Lower half of a plug-in power module's case. In mm: x right, y back, z up from the joint.

- Case: y 7 to 139.
- Breaker: x 20.5–101.5, y 21–71, down to z −27; nose 45 wide through the front at x 61.
- Transformer 12×20×56 at (113, 52).
- Board: underside z −20.5, screws at x 128/169, y 17/43; lights through the front at x 141.5, 148.5, 155.5, z −24.
- Upper half: screws at (8, 93), (123, 112), (154, 25.5); 5 mm door pin at (−5, 13).
- Door: hinge lugs and heel, 34 high about the joint, swing 90° through the front left corner; the heel stops on the left wall's end at y 24.5.
- Through the rear: five contact shrouds 14.6 wide, 18 apart from x 3; signal plug at x 92.
- Front: release slide, 2.4 thick, x 152.5–174.
- Cabinet: 4 mm key at x 105.5, forward to y 106.5; groove for a 2.4 mm rail under x −12.5.
- 18 mm cable leaves at (152, 113), 35° to the right, in a grommet with a 25 mm neck; a clamp on two screws 32 apart holds it against a 100 N pull.
- Sheds 14 W by natural draught; no 12 mm finger enters.

Everything is laid in from above, so the base is an open tray, injection moulded in flame-retardant PC-ABS with 2.2 mm walls. Parts that pass through a wall at the joint get notches in the rim, most leaning 3° so that the mould's halves shut on each other without slides. Only the light holes need one.

Low fences trap breaker and transformer with 0.3 mm play. Screw posts have 2.45 mm pilot holes for 2.9 mm thread-forming screws. The tall posts are hollowed from below, which avoids thick lumps that would sink.

The cable's saddle stands 12 mm inside the slanted wall. Two gussets carry the 100 N from it to wall and floor. The door pin's knurled tip bites in a 4.15 mm hole, so the pin also ties the case's halves at that corner.

Vent holes are 4 mm across: they let air in from below and keep a finger out. A rail under the left edge runs in the cabinet's lower groove.

The model, in CadQuery:

```python
"""Base."""

from math import radians, tan
import cadquery as cq

DRAFT, PLAY = 0.6, 0.2
CORNER, THIN_CORNER, ROOT = 1.1, 0.75, 0.6  # radii of the mouldings' inside corners: between walls, between thin walls, at a rib's root
SHUT_OFF = 3  # the lean of notches and slots at which a mould's halves shut on each other
MID, HALF, WALL, EDGE = 33, 30.5, 2.2, 0.7
CEILING = HALF - WALL
LEFT, RIGHT, FRONT, REAR = -14, 180, 7, 139
SLANT, SLANT_FROM, SLANT_TO = 35, 93, 124  # the cable's wall: its angle, y at the right wall, x at its far end
KEY_SLOT, KEY_SLOT_Y = (102.5, 108), 104.5  # takes the host's keying blade, maker's own size
STEP_X, STEP_Y = -10, (123, 129)
RIB, FENCE = 1.5, 7
TONGUE, TONGUE_HIGH = 1, 1.5
RAIL_Y = 9
RAIL_WEB = 2.4
VENT, VENT_PITCH, VENT_AT, VENT_ROWS = 4, 6.2, (141.5, 40), (9, 9, 9, 8, 6, 5)
CASE_SCREWS = [(8, 93), (123, 112), (154, 25.5)]
PILOT = 2.45
POST = 6.4
SCREW_LONG, SCREW_SHORT = 13, 9.5
WINDOW_X = (37.5, 84.5)
LAMP_X = (141.5, 148.5, 155.5)
LAMP_Z = -24
HINGE = (-5, 13)
HINGE_PIN = 5
HEEL_X = -16.5
HEEL_HALF = 17
HINGE_BOSS = 10
HINGE_BAY, RIB_BAY = (15, 27), (34.5, 15)  # x and y of the walls behind the door's lugs, and behind their ribs
KNURL_TIGHT = 0.05
HINGE_KNURL = (4.2, 8)
BUTTON_TRAVEL = 3.5
NECK_X = (156, 174)
NECK_HALF = 1.2
SPRING_X, SPRING_Y, STEM = 137, 14.5, 4
POLE, NOSE, BREAKER_LONG = 18, 45, 81
BREAKER_X = sum(WINDOW_X) / 2
SHOULDER = 21
BREAKER_BACK = 71
TERMINAL_Y = 52
FORKS = [3 + POLE * i for i in range(5)]  # x: L1, L2, L3, neutral, earth
POCKET = 11.6
SHROUD_WALL = 1.5
FIN_HALF = 12.5
FLANGE_HALF = 14.5
TUNNEL_AT = 1.3
FORK_Y = REAR - 2 * WALL - 2 * PLAY
SIGNAL_X = 92
SIGNAL_WIDE = 9
SIGNAL_HIGH = 16
BOARD_Z = -20.5
BOARD_SCREWS = [(x, y) for x in (128, 169) for y in (17, 43)]
CT_X = 113
CT_SIZE = (12, 20)
PIPE_WIDE = 4.4
PIPE_HIGH = 2.4
CABLE = 18
BOOT = 30
BOOT_NECK = 25
CLAMP_IN = 12
CLAMP_SPAN = 32
CLAMP_BITE = 1.25
CLAMP_TIES = (170, 23), (-20, 21.5)  # angle and length of the ribs from the clamp's posts to the side walls
SLANT_END = (SLANT_TO, SLANT_FROM + (RIGHT - SLANT_TO) * tan(radians(SLANT)))
EXIT = cq.Location(((RIGHT + SLANT_TO) / 2, (SLANT_FROM + SLANT_END[1]) / 2, 0), (0, 0, -SLANT))  # +y leads out along the cable
CLAMP_SCREWS = [(EXIT * cq.Location((s * CLAMP_SPAN / 2, -CLAMP_IN, 0))).toTuple()[0][:2] for s in (-1, 1)]
HEEL_STOP = sum(HINGE) - HEEL_X  # the end of the left wall, which the open door's heel meets


def about(middle, size):
    return middle - size / 2, middle + size / 2


def lean(high, angle=DRAFT):
    return high * tan(radians(angle))


def block(x, y, z, draft=DRAFT, at=cq.Location()):
    """A rib, pad or pocket over three spans; it narrows by the draft from the first end of the z span to the second."""
    wide, deep, high = x[1] - x[0], y[1] - y[0], z[1] - z[0]
    foot = cq.Workplane(cq.Plane(at * cq.Location((sum(x) / 2, sum(y) / 2, z[0])))).rect(wide, deep)
    if high > 0:
        return foot.extrude(high, taper=draft)
    slim = 2 * lean(-high, draft)
    return foot.workplane(offset=high).rect(wide - slim, deep - slim).loft()


def peg(at, d, z):
    """A round post or hole, d across at z[0], that narrows toward z[1]."""
    high = z[1] - z[0]
    foot = cq.Workplane("XY", origin=(*at, z[0])).circle(d / 2)
    return foot.workplane(offset=high).circle(d / 2 - lean(abs(high))).loft()


def blend(body, radius, *joined):
    """Rounds the sharp inside corners of the body, or only those where the parts it was joined from meet."""
    old = [rim for part in joined for rim in part.edges().vals()]
    normals, corners = {}, []
    for side in body.faces().vals():
        for rim in side.Edges():
            middle = rim.positionAt(0.5)
            normal = side.normalAt(middle)
            other = normals.setdefault(hash(rim), normal)
            if normal.cross(other).Length <= 0.3:
                continue
            # at an inside corner, each side rises the way its neighbour faces
            rise = (other - normal * normal.dot(other)).normalized()
            if cq.Vertex.makeVertex(*(middle + rise * 0.02).toTuple()).distance(side) > 0.01:
                continue
            if old and cq.Vertex.makeVertex(*middle.toTuple()).distance(cq.Compound.makeCompound(old)) < 0.001:
                continue
            corners.append(rim)
    return body.newObject(corners).fillet(radius)


def case_plan(inset=0):
    plan = cq.Workplane("XY").polyline([
        (LEFT, FRONT), (RIGHT, FRONT), (RIGHT, SLANT_FROM), SLANT_END, (SLANT_TO, REAR), (KEY_SLOT[1] + 2, REAR),
        (KEY_SLOT[1], REAR - 7), (KEY_SLOT[1], KEY_SLOT_Y), (KEY_SLOT[0], KEY_SLOT_Y), (KEY_SLOT[0], REAR),
        (STEP_X, REAR), (STEP_X, STEP_Y[1]), (LEFT, STEP_Y[0]),
    ]).close()
    return plan.offset2D(-inset, "intersection") if inset else plan


def notch(x, y, high, at=cq.Location()):
    """A notch in the case's rim, over two spans at its floor; it widens toward the rim by the shut-off angle."""
    grow = lean(high + TONGUE_HIGH, SHUT_OFF)
    return block((x[0] - grow, x[1] + grow), (y[0] - grow, y[1] + grow), (-TONGUE_HIGH, high), draft=SHUT_OFF, at=at)


def case_openings():
    """Notches in the rim, for hinge, claws, breaker, button, shrouds, signal plug and cable."""
    front, rear = (FRONT - 1, FRONT + WALL + 1.5), (REAR - WALL - 1.5, REAR + 1)
    neck = cq.Workplane(cq.Plane(EXIT * cq.Location((0, 0, 0), (90, 0, 0)))).cylinder(7, BOOT_NECK / 2)
    sill = cq.Workplane(cq.Plane(EXIT * cq.Location((0, 0, -TONGUE_HIGH)))).box(
        BOOT_NECK, 7, TONGUE_HIGH, centered=(True, True, False))
    cut = (
        neck.union(sill)
        .intersect(notch(about(0, BOOT), (-BOOT, PLAY), BOOT / 2, at=EXIT))
        .union(notch((LEFT - 1, HINGE_BAY[0] - 3), (front[0], HEEL_STOP), HEEL_HALF + PLAY))
        .union(notch((LEFT - 1, RIB_BAY[0] - 1.4), (front[0], RIB_BAY[1] - 1.2), HEEL_HALF + PLAY))
        .union(notch(about(BREAKER_X, NOSE + 2 * PLAY), front, 1.5 * POLE + 2 * PLAY))
        .union(block((NECK_X[0] - BUTTON_TRAVEL, NECK_X[1]), front, (-TONGUE_HIGH, NECK_HALF + PLAY), draft=0))
    )
    for x in FORKS:
        cut = cut.union(notch(about(x, POCKET + 2 * SHROUD_WALL + PLAY), rear, FIN_HALF + 0.4))
    return cut.union(notch(about(SIGNAL_X, SIGNAL_WIDE + 1), rear, SIGNAL_HIGH / 2 + 0.5))


def vents(rows):
    spots = [(VENT_AT[0] + i * VENT_PITCH, VENT_AT[1] + j * VENT_PITCH) for i, n in enumerate(rows) for j in range(n)]
    return cq.Workplane("XY", origin=(0, 0, CEILING)).pushPoints(spots).circle(VENT / 2).extrude(WALL)


def case_half():
    """What base and cover share, drawn above the joint; the base is mirrored to below it later."""
    root = CEILING + 0.5
    half = case_plan().extrude(HALF, taper=DRAFT).faces(">Z").edges().chamfer(EDGE)
    half = blend(half.cut(case_plan(WALL).extrude(CEILING, taper=DRAFT)), CORNER)

    # fences that trap the breaker, and hold the transformer in line with its terminals
    fences, rooms = [
        block(about(BREAKER_X, BREAKER_LONG + 2 * grow), (SHOULDER - grow, BREAKER_BACK + grow), z)
        .union(block(about(CT_X, CT_SIZE[0] + 2 * grow), about(TERMINAL_Y, CT_SIZE[1] + 2 * grow), z))
        for grow, z in ((RIB + 0.3, (root, root - FENCE)), (0.3, (root - FENCE, root)))
    ]
    fences = fences.cut(rooms).cut(block(about(BREAKER_X, NOSE + 0.6), (FRONT, SHOULDER), (root - FENCE, root)))
    half = half.union(fences)

    # hinge bay and rib bay
    bays = cq.Workplane("XY")
    for start, (x, y) in ((LEFT, HINGE_BAY), (HINGE_BAY[0], RIB_BAY)):
        bays = bays.union(block((start + 1, x + WALL), (y - 0.4, y + WALL), (root, 0)))
        bays = bays.union(block((x - 0.4, x + WALL), (FRONT + 1, y + WALL), (root, 0)))
    half = blend(half.union(blend(bays, CORNER)), ROOT)

    # seat of the button's spring
    stem = cq.Workplane(cq.Plane(cq.Location((SPRING_X, SPRING_Y, 0), (0, 90, 0)))).cylinder(6, STEM / 2 + PLAY)
    seat = block((SPRING_X - RIB - 0.3, SPRING_X + lean(root)), (FRONT + 1, SPRING_Y + 5), (root, 0)).cut(stem)
    half = blend(half.union(seat), ROOT, half, seat)

    # ribs with a lead-in hold retainer and carrier to the rear wall
    back = FORK_Y - WALL - PLAY
    ribs = cq.Workplane("XY")
    for x in [x + TUNNEL_AT + POLE / 2 for x in FORKS[:-1]]:
        ribs = (
            ribs.union(block(about(x, RIB + 0.2), (back - 9, REAR - 1), (root, 0)))
            .cut(block(about(x, 4), (back, REAR), (0, FLANGE_HALF + PLAY)))
            .cut(block(about(x, 8), (back - 1.5, REAR), (0, 3), draft=30))
        )
    half = blend(half.union(ribs), ROOT, half, ribs)

    # hinge boss
    boss = (
        peg(HINGE, HINGE_BOSS, (root, HEEL_HALF + PLAY))
        .union(block(about(HINGE[0], WALL + 0.4), (HINGE[1], HINGE_BAY[1] + 1), (root, HEEL_HALF + PLAY)))
        .union(block((LEFT + 1, HINGE[0]), about(HINGE[1], WALL), (root, HEEL_HALF + PLAY)))
    )
    half = half.union(blend(boss, CORNER))

    for x in about(BREAKER_X, 60):  # pads on the breaker
        half = half.union(block(about(x, RIB), (SHOULDER - 1, BREAKER_BACK + 1), (root, 1.5 * POLE + 0.1)))
    return half


def pipe_holes():
    return (
        cq.Workplane("XY", origin=(0, FRONT, LAMP_Z))
        .pushPoints([(x, 0) for x in LAMP_X])
        .box(PIPE_WIDE + 2 * PLAY, WALL + 0.5, PIPE_HIGH + PLAY, centered=(True, False, True))
    )


def post_cores():
    """Each tall post is hollowed from below"""
    cut = cq.Workplane("XY")
    for at in CASE_SCREWS + CLAMP_SCREWS:
        cut = cut.union(peg(at, 3.8, (-HALF, -SCREW_LONG - 0.5)))
    return cut


root, edge = CEILING + 0.5, LEFT + lean(HALF - 1)
half = case_half()

# the cable's saddle and the screw posts
posts = block(about(0, CLAMP_SPAN), about(-CLAMP_IN, WALL), (root, 0), at=EXIT)
gussets = cq.Workplane("XY")  # gussets take the cable's pull to wall and floor
for x in about(0, BOOT + WALL + 0.8):
    gussets = gussets.union(block(about(x, WALL + 0.4), (-CLAMP_IN - 16, -1), (root, 0), at=EXIT))
slope = (
    cq.Workplane("YZ", origin=(-BOOT, 0, 0))
    .polyline([(0, root), (-CLAMP_IN - 16, root), (-CLAMP_IN, 0), (0, 0)])
    .close()
    .extrude(2 * BOOT)
)
posts = posts.union(gussets.intersect(cq.Workplane(obj=slope.val().moved(EXIT))))
for at, (angle, long) in zip(CLAMP_SCREWS, CLAMP_TIES):
    posts = posts.union(block((0, long), about(0, WALL), (root, 0), at=cq.Location((*at, 0), (0, 0, angle))))
for at in CASE_SCREWS + CLAMP_SCREWS:
    posts = posts.union(peg(at, POST + 0.6, (root, 0)))
posts = blend(posts, THIN_CORNER)
base = blend(half.union(posts), ROOT, half, posts)

cable = cq.Workplane(cq.Plane(EXIT * cq.Location((0, -CLAMP_IN, -CLAMP_BITE), (90, 0, 0)))).cylinder(5, CABLE / 2)
tongue = case_plan(WALL - TONGUE).extrude(-TONGUE_HIGH).cut(case_plan(WALL).extrude(-TONGUE_HIGH))
base = (
    base.cut(cable)
    .union(tongue)
    .cut(vents([min(n, 5) for n in VENT_ROWS]))  # air inlet
    .cut(case_openings())
    .mirror("XY")
)

base = base.union(block((edge, edge + RAIL_WEB), (RAIL_Y, STEP_Y[0] - 1), (1 - HALF, -MID)))  # guide rail
for at in CASE_SCREWS + CLAMP_SCREWS:
    base = base.cut(peg(at, PILOT, (0, -SCREW_LONG + 1)))
for at in BOARD_SCREWS:
    base = base.union(peg(at, POST, (-root, BOARD_Z)))
    base = base.cut(peg(at, PILOT, (BOARD_Z, BOARD_Z - SCREW_SHORT + 1)))
base = base.cut(post_cores())
base = base.cut(cq.Workplane("XY", origin=(*HINGE, 0)).circle((HINGE_PIN + PLAY) / 2).extrude(HINGE_KNURL[1] - CEILING))
base = base.cut(cq.Workplane("XY", origin=(*HINGE, 0)).circle((HINGE_KNURL[0] - KNURL_TIGHT) / 2).extrude(-HALF))
base = base.cut(pipe_holes())

result = base
```
